- Upright at either end of a robot; it holds the covers and, at one end, the battery's retaining strap and a magnetic door.
- Datum: first foot screw on the deck's top face. x outward, y toward the robot's end, z up. Looking along y, x points left.
- Deck: M6 threads at (0, 0) and (0, 24), driven from above.
- Top cover: M4 screw from above at (21, 26), seat at z = 138.
- End cover: M4 screw along y at x = 11, z = 127, seat at y = 49.
- Battery strap: M4 at x = −7.5, z = 45, same seat plane.
- Door magnets, 10 mm, land on that plane at x = −7.5, z = 23 and 113.
- The battery's side is at x = −29; its foot, from z = 3 to 5, reaches x = −24.
- Loads: cover weight, knocks, and half of a 14 kg battery at 1.5 m/s².
- 2,000 a year.

Four things fasten here in three planes, two level and one facing the end, and magnets must hold on the last. So the post is mild steel, laser-cut from 4 mm sheet and bent three times. One blank then gives a foot, an upright web, a top flange and a front flange.

The foot turns outward and the web's inner face stands 21 mm inward of the foot screws, which leaves 8 mm to the battery's side and just over 3 mm to its foot.

The front flange makes one flat face for the strap and both magnets. A short arm near its top reaches out to the end cover's screw.

M4 threads go straight into the sheet, with 4/0.7 = 5.7 turns, so nobody has to hold a nut inside the covers. The strap's 3.3 mm tapping hole starts only 3.9 mm from the front flange's bend, which would pull it oval, so it is drilled and tapped after bending. The top flange would hide the foot screws. It starts beyond the first one, and a 12 mm hole above the second lets screw and driver through. Zinc plating protects it.

CAD program (CadQuery, mm):

```python
"""Left post. The origin is on the floor at the robot's middle; the first foot screw is at (-179, 362, 113), and outward is -x."""

import cadquery as cq

CLEAR = {3: 3.4, 4: 4.5, 5: 5.5, 6: 6.6, 8: 9, 10: 11}  # ISO 273 medium
SHELL_SCREW_X = 200
SHELL_SCREW_Y = 388
POST_TOP = 251
FASCIA_Z1 = 247
FASCIA_SCREW_X = 190
FASCIA_SCREW_Z = 240
POST_FACE_Y = 411
STRIKE_X = 171.5
BRACKET = 4
RIB_TOP, DECK_THICK = 105, 8
DECK_Z = RIB_TOP + DECK_THICK
POST_SCREWS = [(179, 362), (179, 386)]
POST_X = 158
BAR_Z = 158


def folded(plane, corner, end, thick, width):
    """A strip bent square at the outer `corner`, its legs reaching to `end`, with an inside radius of one thickness."""
    (u0, v0), (u1, v1) = corner, end
    step = thick if v1 > v0 else -thick
    return (
        plane.moveTo(u1, v0)
        .lineTo(u0 + 2 * thick, v0)
        .tangentArcPoint((u0, v0 + 2 * step), relative=False)
        .lineTo(u0, v1)
        .lineTo(u0 + thick, v1)
        .lineTo(u0 + thick, v0 + 2 * step)
        .tangentArcPoint((u0 + 2 * thick, v0 + step), relative=False)
        .lineTo(u1, v0 + step)
        .close()
        .extrude(width)
    )


def make_right_post():
    """Carries the shell, the top of a fascia, the battery bar and the door's magnets."""
    x, top = POST_X, POST_TOP
    y0, y1 = POST_SCREWS[0][1] - 10, SHELL_SCREW_Y + 9
    z0, z1 = DECK_Z + 4 * BRACKET, top - 4 * BRACKET

    back = cq.Workplane("XZ", origin=(0, y1, 0))
    foot = folded(back, (x, DECK_Z), (x + 34, z1), BRACKET, y1 - y0)
    shelf = folded(back, (x, top), (SHELL_SCREW_X + 9, top - 5 * BRACKET), BRACKET, y1 - y0 - 17)
    face = folded(
        cq.Workplane("XY", origin=(0, 0, z0)),
        (x, POST_FACE_Y), (STRIKE_X + 7.5, y1 - 5), BRACKET, z1 - z0,
    )
    arm_x, arm_z = STRIKE_X - 4, FASCIA_SCREW_Z - 7
    arm = (
        cq.Workplane("XZ", origin=(arm_x, POST_FACE_Y, arm_z))
        .box(FASCIA_SCREW_X + 7 - arm_x, FASCIA_Z1 - arm_z, BRACKET, centered=False)
        .edges("|Y and (>X or >Z)")
        .fillet(2)
    )
    post = foot.union(shelf).union(face).union(arm)

    foot_holes = (
        cq.Workplane("XY", origin=(0, 0, DECK_Z))
        .pushPoints(POST_SCREWS)
        .circle(CLEAR[6] / 2)
        .extrude(BRACKET)
    )
    under_top = cq.Workplane("XY", origin=(0, 0, top - BRACKET))
    # lets the screw below and its driver through
    driver_hole = under_top.moveTo(*POST_SCREWS[1]).circle(12 / 2).extrude(BRACKET)
    shell_hole = under_top.moveTo(SHELL_SCREW_X, SHELL_SCREW_Y).circle(4 / 2).extrude(BRACKET)
    face_holes = (
        cq.Workplane("XZ", origin=(0, POST_FACE_Y, 0))
        .pushPoints([(FASCIA_SCREW_X, FASCIA_SCREW_Z), (STRIKE_X, BAR_Z)])
        .circle(4 / 2)
        .extrude(BRACKET)
    )
    return post.cut(foot_holes).cut(driver_hole).cut(shell_hole).cut(face_holes)


result = make_right_post().mirror("YZ")
```
